- The soft end of a robot thumb, which meets the fingertips in a pinch.
- Datum: the thumb's end joint axis, x toward the tip, y toward the pad.
- Goes over a metal core 8 mm wide, and must not come off it. The core spans y −6.1 to 1.8 at x = 5 and −3.6 to 1.6 at x = 20, and ends at x = 22.6.
- The segment behind it ends in a rounding of 3.9 mm radius about the joint axis. In that segment's own axes, straight flanks run from the rounding to a corner at x = 1, y = −4.6 on the back and to one at x = 2.6, y = 3.4 on the pad side. The tip turns 23° against it, from 8° of bend when open to 31°, and must not rub.
- Reach: up to 30 mm from the axis; up to 20 mm wide.
- Load: 15 N on the pad at x = 16, plus side loads from held objects.
- Indoors; greasy hands and light oil. 1,000 a year.

A pinch wants a surface that gives, and the core already supplies the strength, so the whole tip is one piece of NBR with no hard shell. It is moulded round a mandrel of the core's shape and bonded on. The core tapers toward its end, so the mandrel draws straight out at the back.

Outside it is 17.4 mm wide at x = 8 and ends at x = 27.2. That leaves up to 4.7 mm of rubber on each side of the core, 4 mm under the pad at x = 16, and 4.6 mm at the end. The pad can mould itself to an object before the core is felt.

The back edge is hollowed to a 4.2 mm radius about the joint, 0.3 mm clear of the rounding behind. The hollow's lower corner lies at x = 0.8 and y = −4.7, which leaves 0.3 mm to the segment's flank too when the thumb is open. At y = −4.4 it would stand only about 0.1 mm off. Moulded rubber varies by more than that, so it could rub there. On the pad side the rubber starts only at about x = 6, so it is not pinched as the joint bends. Three ribs at x = 12, 15.5 and 19 cross the pad where it presses.

The part in FreeCAD (millimetres):

```python
"""Thumb tip."""

from math import acos, atan2, cos, hypot, radians, sin

import FreeCAD as App
import Part
from FreeCAD import Vector

FORK_W = 8
EYE_R = 3.1
COUPLER_EYE_R = 2.2
RIB_R = 0.5
RIB_ARCH = 2
RIB_SPAN = 54
TIP_HEAD = (-7, -5.8)
THUMB_TIP_ROWS = ((0, -11.3, 5.2, 8.9, 3, 3), (8, -10.2, 5.8, 8.7, 2.8, 2.8), (16, -8.4, 5.7, 8.1, 2.6, 2.6), (22, -6.4, 4.5, 7, 2.5, 2.5), (25.3, -4.6, 2.7, 5.2, 2.3, 2.3), (26.8, -2.8, 1, 3, 2.1, 2.1), (27.2, -1.5, -0.3, 1, 2, 2))
THUMB_TIP_RIBS = (12, 15.5, 19)


def outline(*discs):
    """The face inside a belt that runs anticlockwise round discs (x, y, r); a negative r is a hollow."""
    runs = []
    for (x0, y0, r0), (x1, y1, r1) in zip(discs, discs[1:] + discs[:1]):
        a, b = Vector(x0, y0, 0), Vector(x1, y1, 0)
        angle = atan2(y1 - y0, x1 - x0) - acos((r0 - r1) / hypot(x1 - x0, y1 - y0))
        out = Vector(cos(angle), sin(angle), 0)
        runs.append((a + out * r0, b + out * r1, out, b, r1))
    edges = []
    for (p, q, out, centre, r), (following, _, next_out, _, _) in zip(runs, runs[1:] + runs[:1]):
        edges.append(Part.LineSegment(p, q).toShape())
        if (following - q).Length > 1e-6:
            middle = centre + (out + next_out).normalize() * r
            edges.append(Part.Arc(q, middle, following).toShape())
    return Part.Face(Part.Wire(edges))


def extrude_both(face, amount):
    """A face in XY extruded by the amount each way."""
    return face.translated(Vector(0, 0, -amount)).extrude(Vector(0, 0, 2 * amount))


def oval(angle, x, back, front, left, right, n_back, n_front, middle):
    """A point on a full oval across X, whose flanks lean a little for draft."""
    c, s = cos(radians(angle)), sin(radians(angle))
    n, depth = (n_front, front - middle) if c > 0 else (n_back, middle - back)
    r, lean = (1 + 0.026 / n**2) / (abs(c) ** n + abs(s) ** n) ** (1 / n), 0.04 * (1 - 2 / n)
    return Vector(x, middle + depth * r * c * (1 - lean * abs(s)), (left + right) / 2 + (right - left) / 2 * r * s * (1 - lean * abs(c)))


def section(*row):
    count = 32
    poles = [oval((k + 2.5) * 360 / count, *row) for k in range(count)]
    curve = Part.BSplineCurve()
    curve.buildFromPolesMultsKnots(poles, [1] * (count + 1), [float(k) for k in range(count + 1)], True, 3)
    return Part.Wire([curve.toShape()])


def even(rows, count):
    """Rows at even steps, on curves that pass through the given ones without overshoot."""
    steps = [hypot(b[0] - a[0], 2 * max(abs(v - u) for u, v in zip(a[1:5], b[1:5]))) for a, b in zip(rows, rows[1:])]
    rates = [[(v - u) / h for u, v in zip(a, b)] for a, b, h in zip(rows, rows[1:], steps)]
    slopes = [rates[0], *([2 * p * q / (p + q) if p * q > 0 else 0 for p, q in zip(a, b)] for a, b in zip(rates, rates[1:])), rates[-1]]
    out = []
    for i in range(count):
        s, k = i * sum(steps) / (count - 1), 0
        while k < len(steps) - 1 and s > steps[k]:
            s, k = s - steps[k], k + 1
        t, h = s / steps[k], steps[k]
        out.append([(1 + 2 * t) * (1 - t) ** 2 * a + t * (1 - t) ** 2 * h * p + t * t * (3 - 2 * t) * b + t * t * (t - 1) * h * q for a, b, p, q in zip(rows[k], rows[k + 1], slopes[k], slopes[k + 1])])
    return out


def both_sides(rows):
    """The rows with both sides written out."""
    return [(*r[:3], -r[3], *r[3:]) for r in rows]


def skin(rows):
    sections = [section(*r, (r[1] + r[2]) / 2) for r in even(both_sides(rows), 2 * len(rows) + 2)]
    return Part.makeLoft(sections, True, False, False, 8)


def ribbed(rows, places):
    """A skin with grip ribs across its pad; they arch toward the tip and run out in the flanks."""
    fine = even(both_sides(rows), 400)
    part = skin(rows)
    for place in places:
        points = []
        for t in (k / 4 for k in range(-4, 5)):
            x, sink = place - RIB_ARCH * t**2, RIB_R * (0.3 + 1.4 * t**6)
            _, back, front, left, right, *fullness = min(fine, key=lambda r: abs(r[0] - x))
            points.append(oval(RIB_SPAN * t, x, back + sink, front - sink, left + sink, right - sink, *fullness, (back + front) / 2))
        curve = Part.BSplineCurve()
        curve.interpolate(points)
        path = curve.toShape()
        start, along = points[0], path.tangentAt(path.FirstParameter)
        # The circle's seam faces into the body
        inward = Vector(0, -start.y, -start.z)
        profile = Part.Wire([Part.makeCircle(RIB_R)])
        profile.Placement = App.Placement(start, App.Rotation(inward, Vector(0, 0, 0), along, "ZXY"))
        part = part.fuse(Part.Wire([path]).makePipeShell([profile], True, False))
    return part


TIP_CORE = ((0, 0, EYE_R), (*TIP_HEAD, COUPLER_EYE_R), (20, -1, 2.6), (5.2, 5.8, -4))


def thumb_tip_blank():
    sides = outline((0.9, -13, 0), (32, -13, 0), (32, 8, 0), (6.8, 8, 0), (5.6, 2.6, 0), (4.2, 1.2, 0), (0, 0, -4.2), (0.8, -4.7, 0))
    return ribbed(THUMB_TIP_ROWS, THUMB_TIP_RIBS).common(extrude_both(sides, 12))


result = thumb_tip_blank().cut(extrude_both(outline(*TIP_CORE), FORK_W / 2))
Part.show(result)
```
